A plate is needed to close the top of a racing quadcopter's electronics bay and tie its four posts together.

- Datum: craft centre, y forward. Posts with M3 threads stand at (±10.8, 35.2) and (±10.8, -28).
- A camera hood 13.8 mm wide rises through the plate's level at the nose and reaches back to y = 28.5. The plate must slide in round it from behind.
- Propeller tips pass 6.1 mm from the front posts' axes.
- At the rear, an antenna support rises behind and between the posts. A radius of 3.5 mm round each post's axis is free.
- A fin stands on the front half. A crash presses on it at y = 8, 30 mm above the plate, with 35 N downward and 35 N sideways.
- Air must get out above the boards. Dry weather.
- 200 pieces a year, at low cost.

The hood decides the nose: an open fork of 7.4 mm radius, which slips round it from behind with 0.5 mm a side. Ears of 3.2 mm radius surround the front posts and stay 2.9 mm from the propeller tips. The rear ears have 3 mm, and a notch between them clears the antenna support.

Between the posts the plate narrows to 20 mm. Four curved vents, each 1.5 mm wide, form a ring there. They leave about 14 mm of section at their front edge. The fin's downward 35 N bends the plate between front and rear posts with about 420 N mm at that place: 420 / (14 x 2² / 6) = 45 MPa. Phenolic laminate carries about 120 MPa, so 2 mm is enough for that part of the knock; the sideways part is to be tested.

Routing suits the flat shape and needs no tooling. The holes and lower chamfer are cut from below, the vents and outline from above.

The model, in FreeCAD:

```python
"""Top plate."""

import math
import FreeCAD as App
import Part
from FreeCAD import Vector

TOP_T = 2
POST_X = 10.8
POST_FRONT = 35.2
POST_REAR = -28
CLEAR_HOLE = 3.2
PLATE_CHAMFER = 0.4
TOP_OUTLINE = [(0, -23.2, -1.2), (POST_X, POST_REAR, 3), (80, -4.5, -70), (-46, 30, 60), (POST_X, POST_FRONT, 3.2), (0, 35, -7.4)]
VENT_Y = -5.7
VENT_R = 5.8
VENT_W = 1.5
VENT_ANGLE = 56
VENT_STARTS = [45 + 90 * k - VENT_ANGLE / 2 for k in range(4)]
FRONT_POSTS = [(POST_X, POST_FRONT), (-POST_X, POST_FRONT)]
REAR_POSTS = [(POST_X, POST_REAR), (-POST_X, POST_REAR)]
POSTS = FRONT_POSTS + REAR_POSTS


def both_sides(half):
    """An outline's right half, from rear to front, followed by its mirror image."""
    return half + [(-x, *rest) for x, *rest in half[::-1] if x]


def rim(circle, angle):
    """The point at an angle on a circle (x, y, radius)."""
    x, y, r = circle
    return Vector(x + r * math.cos(angle), y + r * math.sin(angle), 0)


def band(circles):
    """The face inside a band pulled anticlockwise round circles (x, y, radius): arcs joined by tangents."""
    leaves = []
    for (x0, y0, r0), (x1, y1, r1) in zip(circles, circles[1:] + circles[:1]):
        leaves.append(math.atan2(y1 - y0, x1 - x0) - math.acos((r0 - r1) / math.hypot(x1 - x0, y1 - y0)))
    edges = []
    for k, circle in enumerate(circles):
        way = math.copysign(1, circle[2])
        sweep = way * ((way * (leaves[k] - leaves[k - 1])) % math.tau)
        edges.append(Part.Arc(*(rim(circle, leaves[k - 1] + sweep * t) for t in (0, 0.5, 1))).toShape())
        edges.append(Part.LineSegment(rim(circle, leaves[k]), rim(circles[(k + 1) % len(circles)], leaves[k])).toShape())
    return Part.Face(Part.Wire(edges))


def flat_edges(part):
    """The outline's edges on a plate's upper and lower face."""
    return [e for e in part.Edges if abs(e.CenterOfMass.z - TOP_T / 2) > TOP_T / 4]


def top_outline():
    return band(both_sides(TOP_OUTLINE))


def vent(start):
    """A round-ended slot along an arc, as a cutter."""
    a0 = math.radians(start)
    a1 = math.radians(start + VENT_ANGLE)
    middle = (a0 + a1) / 2
    inner = (0, VENT_Y, VENT_R - VENT_W / 2)
    centre = (0, VENT_Y, VENT_R)
    outer = (0, VENT_Y, VENT_R + VENT_W / 2)
    tip0 = rim(centre, a0) + Vector(math.sin(a0), -math.cos(a0), 0) * (VENT_W / 2)
    tip1 = rim(centre, a1) + Vector(-math.sin(a1), math.cos(a1), 0) * (VENT_W / 2)
    edges = [
        Part.Arc(rim(outer, a0), rim(outer, middle), rim(outer, a1)).toShape(),
        Part.Arc(rim(outer, a1), tip1, rim(inner, a1)).toShape(),
        Part.Arc(rim(inner, a1), rim(inner, middle), rim(inner, a0)).toShape(),
        Part.Arc(rim(inner, a0), tip0, rim(outer, a0)).toShape(),
    ]
    return Part.Face(Part.Wire(edges)).extrude(Vector(0, 0, TOP_T))


plate = top_outline().extrude(Vector(0, 0, TOP_T))
plate = plate.makeChamfer(PLATE_CHAMFER, flat_edges(plate))
vents = [vent(start) for start in VENT_STARTS]
holes = [Part.makeCylinder(CLEAR_HOLE / 2, TOP_T, Vector(x, y, 0)) for x, y in POSTS]
plate = plate.cut(vents + holes)

result = plate
Part.show(result)
```
